Each track of a toy robot runs round two equal wheels, one driven and one idling, and 120,000 wheels are needed a year. The chain has a pitch of 11.75 mm, ten links to a full turn, with 3.6 mm barrels at its hinges. Outside the hinge line, the shoes begin at 1.9 mm; inside it, pairs of guide horns reach 1.8 mm, and the gap between them widens inward from 1.8 to 5.2 mm. The wheel sits on a standard cross axle, 4.7 mm over the tips with 1.8 mm arms, between bricks 4 mm to either side of its middle plane, and a decorative piece pins on with two 4.8 mm pins, 8 mm from the axle on opposite sides. The bricks beside the wheel, this piece among them, reach at most 11.2 mm from the axle's middle, so a rim may pass round them; the next bricks along the axle lie 12 mm from the wheel's middle plane. A stalled motor puts 71 mN m on it.

One wheel serves both ends of the track, so it is the same on both faces and can be fitted either way round. ABS, moulded in a plain two-part tool, suits the cross hole and the brick pins.

Ten links at 11.75 mm put the hinges at a radius of 19.0 mm. A disc of 17.2 mm radius therefore carries the 3.6 mm barrels. Ten teeth rise from it to 19.7 mm, which stays 0.3 mm below the shoes at the middle of a link.

Across the wheel the teeth thin from 3.6 to 1.0 mm, so they find the gap between the horns even when the chain comes in crooked. The pull at stall is only 71 / 19 = 3.7 N.

The hub is 7.8 mm thick to fit between its neighbours. It has six pin holes round the cross hole, so the decorative piece fits in three positions. A 1.6 mm web joins it to a rim 30.4 mm across, which lies 1 mm inside the horns' tips.

The part in FreeCAD (millimetres):

```python
"""Sprocket."""

import math
import FreeCAD as App
import Part
from FreeCAD import Vector

P = 8
GAP = 0.1  # from a brick's face to its grid plane
THICK = P - 2 * GAP
WIDE = 7.6
DRAFT = 0.5  # on the sides of every brick
HOLE, RECESS, RECESS_DEEP = 4.9, 6.2, 0.8
CROSS, CROSS_ARM, LEAD_IN, LEAD_DEEP = 4.8, 1.8, 0.3, 0.8
TEETH = 10
TOOTH_ROOT_R, TOOTH_TIP_R, TOOTH_ROOT, TOOTH_TIP, TOOTH_WIDE, TOOTH_TIP_WIDE = 17.2, 19.7, 7.4, 5.4, 3.6, 1.0
RIM, RIM_WALL, RIM_STEP, WEB = 30.4, 1.5, (0.4, 2.4), 1.6

ORIGIN, Z = Vector(0, 0, 0), Vector(0, 0, 1)


def turned(*points):
    """A solid of revolution about Z from (radius, height) corners."""
    corners = [Vector(r, 0, z) for r, z in points]
    return Part.Face(Part.makePolygon(corners + corners[:1])).revolve(ORIGIN, Z, 360)


def polar(shape, count):
    """Copies of a shape, evenly spaced about Z."""
    return [shape.rotated(ORIGIN, Z, i * 360 / count) for i in range(count)]


def rectangle(wide, long, z):
    x, y = wide / 2, long / 2
    return Part.makePolygon([Vector(-x, -y, z), Vector(x, -y, z), Vector(x, y, z), Vector(-x, y, z), Vector(-x, -y, z)])


def post(wide, long, root, tip, draft=DRAFT):
    """A rib or block that stands from the height root to the height tip, with draft."""
    inset = 2 * abs(tip - root) * math.tan(math.radians(draft))
    return Part.makeLoft([rectangle(wide, long, root), rectangle(wide - inset, long - inset, tip)], True, True)


def drafted_disc(radius, half):
    """A disc about Z, widest at its middle plane, with draft both ways."""
    end_radius = radius - half * math.tan(math.radians(DRAFT))
    return turned((0, -half), (end_radius, -half), (radius, 0), (end_radius, half), (0, half))


def pin_hole(long=THICK):
    """The standard pin hole along Z, with a recess at each mouth for a pin's collar or lip."""
    end, step = long / 2, long / 2 - RECESS_DEEP
    mouth = RECESS / 2 + 0.02
    return turned((0, -end), (mouth, -end), (RECESS / 2, -step), (HOLE / 2, -step), (HOLE / 2, step), (RECESS / 2, step), (mouth, end), (0, end))


def cross_hole(long=THICK):
    """The standard cross hole along Z, with a lead-in at the top and at the bottom."""
    end, slope = long / 2, math.degrees(math.atan2(LEAD_IN / 2, LEAD_DEEP))
    parts = []
    for wide, arm in ((CROSS, CROSS_ARM), (CROSS_ARM, CROSS)):
        parts.append(Part.makeBox(wide, arm, long, Vector(-wide / 2, -arm / 2, -end)))
        for side in (1, -1):
            parts.append(post(wide + LEAD_IN, arm + LEAD_IN, side * end, side * (end - 2 * LEAD_DEEP), draft=slope))
    return parts[0].multiFuse(parts[1:]).removeSplitter()


def make_sprocket():
    end, inner, (step, deep) = P - GAP, RIM / 2 - RIM_WALL, RIM_STEP
    rim = [(inner, WEB / 2), (inner + GAP, end - deep), (inner + GAP + step, end - deep), (inner + 1.5 * GAP + step, end), (RIM / 2 - GAP, end)]
    flank = [(0, TOOTH_WIDE / 2), (TOOTH_ROOT_R, TOOTH_WIDE / 2), (TOOTH_TIP_R, TOOTH_TIP_WIDE / 2), (RIM, TOOTH_TIP_WIDE / 2)]

    low = -TOOTH_WIDE / 2
    foot = TOOTH_ROOT_R - 0.5
    corners = [
        Vector(foot, -TOOTH_ROOT / 2, low),
        Vector(TOOTH_TIP_R, -TOOTH_TIP / 2, low),
        Vector(TOOTH_TIP_R, TOOTH_TIP / 2, low),
        Vector(foot, TOOTH_ROOT / 2, low),
    ]
    tooth = Part.Face(Part.makePolygon(corners + corners[:1])).extrude(Vector(0, 0, TOOTH_WIDE))
    wheel = Part.makeCylinder(TOOTH_ROOT_R, TOOTH_WIDE, Vector(0, 0, low))
    wheel = wheel.multiFuse(polar(tooth, TEETH)).removeSplitter()
    wheel = wheel.cut(Part.makeCylinder(inner + 1, TOOTH_WIDE + 2, Vector(0, 0, low - 1)))
    wheel = wheel.common(turned(*((r, -z) for r, z in flank), *flank[::-1]))  # the teeth taper, so they find their way between the horns

    body = turned((0, -WEB / 2), *((r, -z) for r, z in rim), (RIM / 2, 0), *rim[::-1], (0, WEB / 2))
    wheel = wheel.fuse(body).removeSplitter()

    boss = drafted_disc(WIDE / 2, THICK / 2).translated(Vector(P, 0, 0))
    hub = drafted_disc(P, THICK / 2).multiFuse(polar(boss, 6)).removeSplitter()
    wheel = wheel.fuse(hub).removeSplitter()

    for hole in polar(pin_hole().translated(Vector(P, 0, 0)), 6):
        wheel = wheel.cut(hole)
    return wheel.cut(cross_hole()).removeSplitter()


result = make_sprocket()
Part.show(result)
```
